Please design the wall piece between the alternator door and the lifting post on a generator enclosure's rear side. It comes off for work on the fuel filters, so everything is bolted.

Seen from outside, datum is the bay's middle, the outer face and the deck. The bay is 584 mm wide, and the wall ends 1,482 mm up. All bolts lie 24 mm behind the face:
- deck: M8 threads at ±200 mm
- post, on the left: M8 threads at heights 52, 730 and 1,300
- header over the door, on the right: M8 nuts at 1,150 and 1,410.

The roof's skirt is screwed on with M6 from outside at −235, 0 and +235 mm, height 1,467.

The door fills the right side up to 1,092 mm. Its sponge seal needs a seat 42 mm behind the face, reaching 20 mm into the door's bay. At height 546 its sprung latch bolt hooks 9 mm behind that seat, with up to 80 N. Rain outside, warm air inside. 300 a year.

A flat sheet of 584 × 1,482 mm would drum beside an engine, so I fold all four edges back by 40 mm into a tray. The same flanges take every bolt to deck, post and header, through plain 9 mm holes. Material is 2 mm DC01, laser cut, folded and powder coated. A press tool of this size wouldn't pay at 300 a year.

On the door's side I add a rebate. The sheet runs back to 42 mm behind the face and then turns 20 mm out into the door's bay. Its front is the seat for the seal, and its back catches the latch bolt, whose 9 mm of hook leave 11 mm of lip to spare. It stops 1 mm below the top of the opening, clear of the header.

Three 8.7 mm holes near the top take pressed-in M6 nuts, so the roof's screws need no hand inside. Otherwise the face stays plain, without openings for noise or rain.

The tray is 583 mm wide. At 584 mm it would have no play in its 584 mm bay, and folding tolerance and powder could jam it between post and header. The bolts close the 0.5 mm at each side. The lip is 20.5 mm wide from the tray's side, so its edge still lies 20 mm inside the door's bay.

CAD program (OpenSCAD, mm):

```openscad
// Rear middle panel.

$fn = 96;
eps = 0.1;

DECK = 420;  // the deck above the floor; wall top, opening, seams and skirt also count from the floor
SHEET = 2;  // sheet, bent to an inside radius of one thickness
BEND = 2 * SHEET;  // outside radius of such a bend
CLEAR_M8 = 9;
CLINCH_M6 = 8.7;
MIDDLE_W = 1562 - 978;  // the bay
PLAY = 0.5;  // at each side of the tray, for folding tolerance and powder; the bolts close it
WALL_TOP = 1902;
WALL_H = WALL_TOP - DECK;
// depth of the panels, width of a door's rebate, bolt line behind the face
FLANGE = 40;
LIP = 20;
BOLT_IN = 24;
LIP_BACK = FLANGE + BEND;
SHORT_OPENING = [DECK, 1512];
SHORT_SEAM_ZS = [1570, 1830];
POST_SEAM_ZS = [472, 1150, 1720];
MIDDLE_FEET = [-200, 200];
SKIRT_Z = 1887;
MIDDLE_SCREWS = [-235, 0, 235];

half = MIDDLE_W / 2 - PLAY;  // of the tray

// Area inside a bent channel's skin, with corners of radius r about the bend centres.
module trough(wide, deep, r) {
    u = wide / 2 - BEND;
    hull() {
        for (x = [-u, u]) translate([x, BEND]) circle(r);
        translate([-u - r, BEND]) square([2 * (u + r), deep - BEND]);
    }
}

module channel(wide, deep) {
    difference() {
        trough(wide, deep, BEND);
        trough(wide, deep + eps, BEND - SHEET);
    }
}

// A face with all four edges folded back.
module tray(wide, high, deep) {
    translate([0, 0, BEND])
        linear_extrude(high - 2 * BEND) channel(wide, deep);
    translate([0, 0, high / 2]) rotate([0, -90, 0])
        linear_extrude(wide - 2 * BEND, center = true) channel(high, deep);
}

function arc(c, r, from, to, n = 24) =
    [for (k = [0:n]) let (a = from + (to - from) * k / n) c + r * [cos(a), sin(a)]];

// The door's rebate, bent outwards from the side flange; its edge counts from the bay.
module lip() {
    c = [-half + SHEET - BEND, LIP_BACK - BEND];
    polygon(concat(
        [[-MIDDLE_W / 2 - LIP, LIP_BACK]],
        arc(c, BEND, 90, 0),
        [[-half + SHEET, BOLT_IN], [-half, BOLT_IN]],
        arc(c, BEND - SHEET, 0, 90),
        [[-MIDDLE_W / 2 - LIP, LIP_BACK - SHEET]]
    ));
}

// Holes through a side flange whose low face is at x.
module seam_holes(x, zs) {
    for (z = zs)
        translate([x - eps, BOLT_IN, z - DECK]) rotate([0, 90, 0])
            cylinder(d = CLEAR_M8, h = SHEET + 2 * eps);
}

module foot_holes(xs) {
    for (x = xs)
        translate([x, BOLT_IN, -eps])
            cylinder(d = CLEAR_M8, h = SHEET + 2 * eps);
}

module skirt_holes(xs) {
    for (x = xs)
        translate([x, -eps, SKIRT_Z - DECK]) rotate([-90, 0, 0])
            cylinder(d = CLINCH_M6, h = SHEET + 2 * eps);
}

mirror([1, 0, 0])
    difference() {
        union() {
            tray(2 * half, WALL_H, FLANGE);
            translate([0, 0, BEND])
                linear_extrude(SHORT_OPENING[1] - DECK - 1 - BEND) lip();
        }
        seam_holes(-half, SHORT_SEAM_ZS);
        seam_holes(half - SHEET, POST_SEAM_ZS);
        foot_holes(MIDDLE_FEET);
        skirt_holes(MIDDLE_SCREWS);
    }
```
